- Keeps a hexacopter's two hub plates apart at the open nose, where no arm supports them.
- The plates are 2 mm thick, with inner faces 32 mm apart.
- An M3 x 8 screw comes through each plate on the post's axis.
- Seen from the hub's centre, the posts stand at x 136, y ±15; the plates end at x 140.
- A camera 19 mm wide sits between the two posts, and the lower plate is notched for it out to y ±10.
- Loads are knocks and handling; flight loads pass elsewhere.
- Outdoors, dry. 200 a year.

Each screw has 6 mm left after its plate, and the post has to offer a thread for that at both ends. Aluminium holds an M3 thread that is undone now and then, and a plain round post is quick to turn from 6061-T6 bar. It is anodised black.

The body is 5 mm across, which leaves 1 mm of wall round the thread. Each end is drilled 10 mm deep and threaded for 7.5 mm, so the screw doesn't run out of thread, and 12 mm in the middle stays solid.

The lower end widens to a foot of 6.4 mm for a broader seat. The foot stays 0.8 mm inside the plate's front edge and 1.8 mm from the notch. Between the two feet 23.6 mm remain, so the camera passes with over 2 mm on each side.

The part in CadQuery (millimetres):

```python
"""Nose post, foot down, about its own axis; z is 0 on the lower plate's inner face."""

import cadquery as cq

HUB_GAP = 32
M3 = 3
POST_D, POST_FOOT_D, POST_FOOT_H, POST_FLARE = 5, 6.4, 1.6, 1.6
POST_THREAD, POST_DRILL_DEPTH, POST_TAP_DRILL = 7.5, 10, 2.5
POST_EDGE = 0.3

post = (
    cq.Workplane("XZ")
    .polyline([
        (0, 0), (POST_FOOT_D / 2 - POST_EDGE, 0), (POST_FOOT_D / 2, POST_EDGE), (POST_FOOT_D / 2, POST_FOOT_H),
        (POST_D / 2, POST_FOOT_H + POST_FLARE), (POST_D / 2, HUB_GAP - POST_EDGE),
        (POST_D / 2 - POST_EDGE, HUB_GAP), (0, HUB_GAP),
    ])
    .close()
    .revolve(360, (0, 0), (0, 1))
)

for end in (">Z", "<Z"):
    post = (
        post.faces(end).workplane(origin=(0, 0, 0))
        .cskHole(M3, M3 + POST_EDGE, 90, depth=POST_THREAD)
        .faces(end).workplane(origin=(0, 0, 0))
        .hole(POST_TAP_DRILL, POST_DRILL_DEPTH)
    )

result = post
```
